- Carries a camera with its light beside a robot's screw driving head. The camera is calibrated to the bit, so it mustn't shift afterwards.
- Datum: front face of the head's back plate; x forward, y across, z up.
- Back plate: 12 mm thick, its edge at y = -43, with M4 threads at x = -6, z = -8 and 6.
- The arm's link ends at the plate's rear face, x = -12. From z = 10 to 34 it stands out past the plate's edge, to y = -46.
- Camera plate: its rear face is at x = 29.5, and its nearer edge at y = -56. M4 screws come through it at y = -63, z = -2 and 18.
- A slider moves up and down as far out as y = -38. A spring and the arm under it move between x = 29 and 44, out to y = -52.
- The arm's cover begins at z = 32.
- Load: 0.6 kg at up to 3 g, its centre about 90 mm below the post.
- 120 a year, indoors.

The post has to lead from the back plate's edge round a moving spring to a face that looks forward. I mill that crooked outline from 6061 in one piece, since a bolted angle would add a joint that could shift, and anodise it.

The foot is 10 mm thick and lies on the plate's edge with two M4 screws. Its rear ends flush with the plate, right against the arm's link; the 4.5 mm screw holes give it 0.25 mm of play to fit there. From there the post slants outward to a pad that starts at y = -56, which keeps it 4 mm from the spring's arm.

The pad is 14 mm wide and 25.5 mm deep, room enough for M4 threads 10 mm deep. The inner corner has a 6 mm radius, which a stout cutter can leave, and it starts just beside the screw head.

The post is 44 mm high and ends at z = 28, under the cover. The load is about 18 N, or 1.6 N m at 90 mm. Over the 14 mm between the foot's screws that is 115 N, little for M4.

CAD program (CadQuery, mm):

```python
"""Camera post."""

import cadquery as cq

PITCH = {2: 0.4, 3: 0.5, 4: 0.7, 5: 0.8, 6: 1, 8: 1.25}
CORE = {2: 1.6, 3: 2.5, 4: 3.3, 5: 4.2, 6: 5, 8: 6.8}
CLEAR = {2: 2.4, 3: 3.4, 4: 4.5, 5: 5.5, 6: 6.6, 8: 9}
BACK_T = 12
BACK_W = 86
CAMERA_AT = (52, -82, -138)
CAMERA_W = 29
CAMERA_PLATE_T = 8
CAMERA_PLATE_X = -CAMERA_W / 2 - CAMERA_PLATE_T
CAMERA_PLATE_BOLTS = [(19, 136), (19, 156)]
POST_Z, POST_H, POST_SEAT, POST_BOLT_ZS = -16, 44, -53, (-8, 6)
POST_PLAN = [(-BACK_T, -43), (14, -43), (21, -56), (29.5, -56), (29.5, -70), (4, -70), (4, POST_SEAT), (-BACK_T, POST_SEAT)]


def shifted(points, dx, dy):
    return [(x + dx, y + dy) for x, y in points]


def tapped(body, face, points, d, depth):
    """A blind thread; its core hole runs two pitches further."""
    body = body.copyWorkplane(face).pushPoints(points).hole(CORE[d], depth + 2 * PITCH[d])
    return body.copyWorkplane(face).pushPoints(points).hole(d, depth)


POST_BOLTS = [(-BACK_T / 2, z) for z in POST_BOLT_ZS]

post = cq.Workplane("XY", origin=(0, 0, POST_Z)).polyline(POST_PLAN).close().extrude(POST_H)
for (x, y), r in zip(POST_PLAN, [0, 3, 8, 0, 0, 1, 6, 1]):
    if r:
        corner = cq.selectors.NearestToPointSelector((x, y, POST_Z + POST_H / 2))
        post = post.edges("|Z").edges(corner).fillet(r)

seat = cq.Workplane("XZ", origin=(0, POST_SEAT, 0))
post = post.copyWorkplane(seat).pushPoints(POST_BOLTS).hole(CLEAR[4], -POST_SEAT - BACK_W / 2)

camera_face = cq.Workplane("YZ", origin=(CAMERA_AT[0] + CAMERA_PLATE_X, 0, 0))
post = tapped(post, camera_face, shifted(CAMERA_PLATE_BOLTS, *CAMERA_AT[1:]), 4, 10)

result = post
```
